- Task: carries a robot's forearm, turns it ±180° about its length and lets the wrist's leads through.
- Datum: the bottom of a round seat in the forearm's end, which offers up to 54 mm across. Distances run toward the motor.
- The fixed elbow housing begins at 5 mm.
- Bearings in it: 6805 (25 mm bore, inner ring 28.8 mm across) at 7 to 14 mm; 6804 (20 mm bore, inner ring 23.8 mm across) at 54 to 61 mm. Both go on from the motor's end.
- Motor shaft: 8 mm with a flat, reaching from 72 back to 57 mm.
- Four leads, the thickest 3.2 mm, roll in a loop round the spindle between 28 and 52 mm. They must get inside there and leave into the forearm.
- A home magnet, 4 mm across and 2 mm thick, sits at 21 mm.
- Loads: 3.3 N m of bending at the front bearing, 1.4 N m of torque.
- Indoors; 100 a year.

Flange, bearing seats and motor coupling share one axis, so they are turned as one piece.

- **Flange:** 51 mm across and 4 mm thick, it leaves 1 mm to the elbow. Four M4 countersunk screws on a 40 mm circle keep their heads out of that gap.
- **Bearings:** a 28 mm shoulder meets only the front bearing's inner ring. Between the seats the body is 24.5 mm, so the 25 mm bearing slides over it. A circlip behind the 20 mm seat holds the rear one. They stand 47 mm apart, so the rear one carries 3.3 / 0.047 = 70 N. At 24.5 mm the body's end would overhang the rear bearing's inner ring by (24.5 - 23.8) / 2 = 0.35 mm all round, where it could rub on the shield. So the body's last millimetre, from 53 to 54 mm, is turned down to 23 mm and meets only the inner ring.
- **Leads:** a 17 mm bore runs 50 mm deep from the flange. A window 18 mm long and 12 mm wide opens it from 32 to 50 mm, inside the loop's space.
- **Motor:** the last 22 mm are bored 8 mm. An M4 set screw at 67 mm meets the shaft's flat.

The material is 7075-T6. Both seats and the motor's bore are cut in one chucking. Tumbling rounds the window's edges for the leads, and black anodising follows, with the seats masked.

The part in FreeCAD (millimetres):

```python
"""Roll spindle. Carries the forearm."""

import math

import FreeCAD as App
import Part
from FreeCAD import Vector

CLEARANCE = {2.2: 2.5, 2.5: 2.9, 2.9: 3.3, 3: 3.4, 4: 4.5, 5: 5.5}
LEAD_IN = 0.5  # chamfer on shafts and seats
SPINDLE_PCD, SPINDLE_SINK, SPINDLE_BORE, SPINDLE_BORE_DEPTH = 40, 9.1, 17, 50
SPINDLE_WINDOW, SPINDLE_MAGNET_Z, SPINDLE_SET_Z = (41, 18, 12), 21, 67  # middle, length, width
SPINDLE = [(51, 4), (28, 3), (25, 7), (24.5, 39), (23, 1), (20, 7), (19, 1.3), (20, 9.7)]  # the 23 keeps clear of the rear bearing's shield
MAGNET = (4, 2)
MOTOR_SHAFT_D = 8  # NEMA 17
X, Y, Z = Vector(1, 0, 0), Vector(0, 1, 0), Vector(0, 0, 1)


def circle(pcd, count, start=0):
    return [(pcd / 2 * math.cos(a), pcd / 2 * math.sin(a)) for a in (math.radians(start + 360 * k / count) for k in range(count))]


def length(steps):
    return sum(step for _, step in steps)


def slot(at, d, travel, depth):
    """A slotted hole, long in z, that goes in along -x from a point."""
    r, half = d / 2, travel / 2
    a, b = at - Y * r - Z * half, at + Y * r - Z * half
    c, e = at + Y * r + Z * half, at - Y * r + Z * half
    outline = Part.Wire([
        Part.Arc(a, at - Z * (half + r), b).toShape(),
        Part.LineSegment(b, c).toShape(),
        Part.Arc(c, at + Z * (half + r), e).toShape(),
        Part.LineSegment(e, a).toShape(),
    ])
    return Part.Face(outline).extrude(X * -depth)


def seat(at, way, d, depth):
    """A bore with a lead-in, its mouth at a point and open toward way."""
    bore = Part.makeCylinder(d / 2, depth, at - way * depth, way)
    lead_in = Part.makeCone(d / 2, d / 2 + LEAD_IN, LEAD_IN, at - way * LEAD_IN, way)
    return [bore, lead_in]


def shaft_outline(steps, edge=LEAD_IN):
    """(radius, z) along a stepped shaft; only its two ends are chamfered."""
    points, z = [(steps[0][0] / 2 - edge, 0), (steps[0][0] / 2, edge)], 0
    for k, (d, step) in enumerate(steps):
        if k > 0:
            points.append((d / 2, z))
        z += step
        if k < len(steps) - 1:
            points.append((d / 2, z))
    r = steps[-1][0] / 2
    return points + [(r, z - edge), (r - edge, z)]


def turn(steps):
    """Revolves a stepped shaft about z."""
    points = [(0, 0), *shaft_outline(steps), (0, length(steps)), (0, 0)]
    half = Part.Face(Part.makePolygon([Vector(r, 0, z) for r, z in points]))
    return half.revolve(Vector(0, 0, 0), Z, 360)


def countersunk(d, sink, pcd, thick):
    """Four holes through a flange that lies on z = 0."""
    holes = []
    deep = (sink - CLEARANCE[d]) / 2
    for u, v in circle(pcd, 4, 45):
        holes.append(Part.makeCylinder(CLEARANCE[d] / 2, thick, Vector(u, v, 0)))
        holes.append(Part.makeCone(CLEARANCE[d] / 2, sink / 2, deep, Vector(u, v, thick - deep)))
    return holes


middle, long, wide = SPINDLE_WINDOW
magnet_floor = Vector(-SPINDLE[3][0] / 2 + MAGNET[1], 0, SPINDLE_MAGNET_Z)

spindle = turn(SPINDLE)
cuts = [
    Part.makeCylinder(MOTOR_SHAFT_D / 2, length(SPINDLE)),
    *seat(Vector(0, 0, 0), Z * -1, SPINDLE_BORE, SPINDLE_BORE_DEPTH),
    slot(Vector(SPINDLE_BORE, 0, middle), wide, long - wide, SPINDLE_BORE),
    *countersunk(4, SPINDLE_SINK, SPINDLE_PCD, SPINDLE[0][1]),
    Part.makeCylinder(4 / 2, SPINDLE_BORE, Vector(0, 0, SPINDLE_SET_Z), X),  # M4
    Part.makeCylinder(MAGNET[0] / 2 + 0.05, MAGNET[1] + 1, magnet_floor, X * -1),
]
for tool in cuts:
    spindle = spindle.cut(tool)

result = spindle.removeSplitter()
Part.show(result)
```
